The van's tail panel carries lamps, a lidar and a radar, about 12 kg in all. Its ends are held already, over their whole height, but they are 1.6 m apart, and the sensors must not shake. Design the support that goes in twice between them, 400 mm either side of the middle.

Take the rear lower edge of the steel tail beam as datum. The beam runs 60 mm forward from there; its corners are rounded to 5 mm, so its underside is flat from 5 to 55 mm ahead of the datum. The panel's top flange, 2 mm steel, lies 71 mm lower and reaches from 25 mm behind the datum to 25 mm ahead of it. The panel's lower edge has the same flange. The panel's middle is 194 mm below the beam.

Reckon with 5 g fore and aft, half of it on each support, and with spray and salt from the road. We need 600 a year.

The beam and both of the panel's flanges have to be tied together stiffly. A piece of rectangular tube does it with two saw cuts and can be welded to all three, so I use 40 × 30 × 2 mm in S235, the same kind of steel as the panel. It is 317 mm long, and its 40 mm lie across the van.

It stands from 25 to 55 mm ahead of the datum. That keeps its top wholly under the flat of the beam, while its rear wall touches the edges of both flanges and is welded to them. Its top is welded to the beam at the rear and on both sides. In front no torch gets in, as the end of the frame's rail stands 5 mm ahead of the tube and reaches 20 mm below the beam. There I ask the frame's designer for a packing of 5 mm flat steel, 40 × 30 mm, welded to the tube and to the underside of the rail.

Two neighbours must make room, and I ask their designers for it. The zone controller on the panel's inside reaches 395 mm from the middle and goes in from ahead, so it has to move 20 mm inward. The cables to the two tail lamps cross 50 and 56 mm ahead of the datum, and have to pass 65 mm ahead of it.

At 5 g each hanger sees about 300 N. With the panel's middle 194 mm down, that is 58 N·m at the beam; the section modulus is 2.3 cm³, so the stress is 25 MPa. The tube's strength is no issue. The packing takes those 58 N·m as push and pull, 2.9 kN over 20 mm, under which the beam's 2.5 mm underside alone would bow.

A 71 mm piece, down to the upper flange only, would be strong enough too, but the flange wouldn't: 300 N acting 123 mm below it tip it with 37 N·m, and even spread over 100 mm of the 2 mm sheet that would be 550 MPa. The panel's held ends could take the tipping: its lower edge would then carry half of the 600 N across 1.6 m, which is 60 N·m, and the lower flange alone, 50 × 2 mm with 0.83 cm³, would see 72 MPa. But nothing would steady that edge: even with the lower half of the panel's face helping, 6.2 cm⁴ in all, it would bow 1.2 mm at 5 g and tilt the sensors by 0.3°. So the tube runs on to the lower flange. With 150 N from each flange and 3.5 cm⁴ it bends 0.2 mm at its foot, which is 0.05°; even if the walls at its head give as much again, the sensors tilt by only 0.1°. Between the two tubes the panel's edges bow less than 0.1 mm.

The size is chosen for its stiffness and for the room between flanges and rail, and the piece is painted once it is welded in. Paint doesn't reach the bore, and the foot is open to the road over its whole 36 × 26 mm, so I have cavity wax sprayed in there after painting, right up to the beam, where it also shuts the seam that has no weld. Water runs out by the open foot.

The part in OpenSCAD (millimetres):

```openscad
// Tail hanger, drawn lying: x runs up it, from the middle of its foot, which is 40 mm ahead of the datum and 317 mm below it.
// The foot stays open, for cavity wax and for water to run out.

$fn = 96;

RAIL_H = 140;
RAIL_Z = 665;
RAIL_TOP = RAIL_Z + RAIL_H / 2;
TAIL_H = 120;
HANGER = [40, 30];  // across the van, and fore and aft
TAIL_PANEL_Z = [298, 544];
length = RAIL_TOP - TAIL_H - TAIL_PANEL_Z[0];  // from the beam down to the panel's lower edge
w = HANGER[0];
h = HANGER[1];
wall = 2;

module outline(w, h, r) {
    offset(r = r)
        square([w - 2 * r, h - 2 * r], center = true);
}

// Hollow section with corners of twice the wall.
module box_section(length, w, h, wall) {
    linear_extrude(height = length)
        difference() {
            outline(w, h, 2 * wall);
            outline(w - 2 * wall, h - 2 * wall, wall);
        }
}

rotate([90, 0, 90])
    box_section(length, w, h, wall);
```
